We need the roof of a small racing quadcopter's body. The pilot straps a 115 g battery on it and mounts a 100 g camera at the nose. At full throttle the two together press with up to 4.4 N.

Datum is the body's centre, x forward. The plate lies on eight 5 mm pillars, tapped M3, at x ±80, y ±15.5 and x ±29.5, y ±17. A 20 mm battery strap passes down through it at y ±13, at x 0 or x -54. Four rubber dampers for a camera deck need 5.2 mm holes at x 37.3 and 65.5, y ±11. An upright camera plate, 1.5 mm thick, may stand across either end at x ±75, on two 8.5 mm tabs centred at y ±9.5. An aerial needs a 3 mm hole at x -83.5 on the centre line.

It flies outdoors in dry weather, and every gram counts. 2,000 a year.

Everything this plate meets lies in one plane, so it is a flat sheet: phenolic laminate, 1.5 mm thick, routed. It has about half aluminium's density, and the load is small. With 4.4 N midway between pillars 59 mm apart, the moment is 65 N mm. The section there is 35.8 mm wide after its cutouts, which gives about 5 MPa.

The outline is 180 x 46.6 mm, bowed along the sides, with 6 mm corners. Three waisted windows and two rectangular ones take out weight along the middle, clear of the pillars.

The strap slots are 28.5 x 2.6 mm, so a 20 mm strap lies flat between their round ends. A router cannot cut a square inside corner, so each tab slot ends in a short cross slot that clears the tab's corners. Pillar holes are 3.2 mm. Two narrow slots for cable ties flank the front window.

The part in CadQuery (millimetres):

```python
"""Top plate."""

import cadquery as cq

PLATE_T = 1.5
BOLT_HOLE = 3.2
CORNERS = [(1, 1), (1, -1), (-1, -1), (-1, 1)]  # front left, front right, rear right, rear left
STATIONS = [(80, 15.5), (29.5, 17)]  # standoffs of one quarter
BODY_END = 90
TOP_HALF, TOP_CORNER, TOP_CORNER_R = 23.3, (87.5, 19.4), 6
TOP_STRAP_SLOTS, STRAP_Y, STRAP_SLOT = (-54, 0), 13, (28.5, 2.6)
TOP_TIE_X, TOP_TIE_Y, TOP_TIE_SLOT = 51.3, 11, (14, 1.7)
TOP_BONES = [(-53.5, 37), (0, 31.5), (49.7, 31.5)]  # centre and length of the waisted windows
BONE_HALF, BONE_WAIST, BONE_POINT = 4.9, 2.8, 6
TOP_WINDOW_X, TOP_WINDOW = 25.2, (10.5, 22)
DAMPER_X, DAMPER_Y, DAMPER_D = (37.3, 65.5), 11, 5.2
TAB_X, TAB_Y, TAB_SLOT, TAB_RELIEF = 75, 9.5, (1.7, 7.3), (4, 1.7)  # cross slots for an upright camera plate
AERIAL_X, AERIAL_D = -83.5, 3


def quarters(points):
    return [(a * x, b * y) for x, y in points for a, b in CORNERS]


STANDOFFS = quarters(STATIONS)
TAB_ENDS = quarters([(TAB_X, TAB_Y + way * TAB_SLOT[1] / 2) for way in (1, -1)])


def bone_window(length):
    tip, bulge = length / 2, length / 2 - BONE_POINT
    return (
        cq.Workplane("XY")
        .moveTo(bulge, -BONE_HALF)
        .lineTo(tip, 0)
        .lineTo(bulge, BONE_HALF)
        .threePointArc((0, BONE_WAIST), (-bulge, BONE_HALF))
        .lineTo(-tip, 0)
        .lineTo(-bulge, -BONE_HALF)
        .threePointArc((0, -BONE_WAIST), (bulge, -BONE_HALF))
        .close()
        .extrude(PLATE_T)
        .edges("|Z")
        .fillet(1)
    )


x, y = TOP_CORNER
plate = (
    cq.Workplane("XY")
    .moveTo(-x, y)
    .threePointArc((0, TOP_HALF), (x, y))
    .threePointArc((BODY_END, 0), (x, -y))
    .threePointArc((0, -TOP_HALF), (-x, -y))
    .threePointArc((-BODY_END, 0), (-x, y))
    .close()
    .extrude(PLATE_T)
    .edges("|Z")
    .fillet(TOP_CORNER_R)
)

for at, length in TOP_BONES:
    plate = plate.cut(bone_window(length).translate((at, 0, 0)))

windows = (
    cq.Workplane("XY")
    .pushPoints([(-TOP_WINDOW_X, 0), (TOP_WINDOW_X, 0)])
    .rect(*TOP_WINDOW)
    .extrude(PLATE_T)
    .edges("|Z")
    .fillet(1)
)
plate = plate.cut(windows)

result = (
    cq.Workplane("XY")
    .add(plate.val())
    .pushPoints([(at, way * STRAP_Y) for at in TOP_STRAP_SLOTS for way in (1, -1)])
    .slot2D(*STRAP_SLOT)
    .cutBlind(PLATE_T)
    .pushPoints([(TOP_TIE_X, TOP_TIE_Y), (TOP_TIE_X, -TOP_TIE_Y)])
    .slot2D(*TOP_TIE_SLOT)
    .cutBlind(PLATE_T)
    .rarray(2 * TAB_X, 2 * TAB_Y, 2, 2)
    .rect(*TAB_SLOT)
    .cutBlind(PLATE_T)
    .pushPoints(TAB_ENDS)
    .slot2D(*TAB_RELIEF)
    .cutBlind(PLATE_T)
    .pushPoints(STANDOFFS)
    .circle(BOLT_HOLE / 2)
    .cutBlind(PLATE_T)
    .pushPoints([(at, way * DAMPER_Y) for at in DAMPER_X for way in (1, -1)])
    .circle(DAMPER_D / 2)
    .cutBlind(PLATE_T)
    .pushPoints([(AERIAL_X, 0)])
    .circle(AERIAL_D / 2)
    .cutBlind(PLATE_T)
)
```
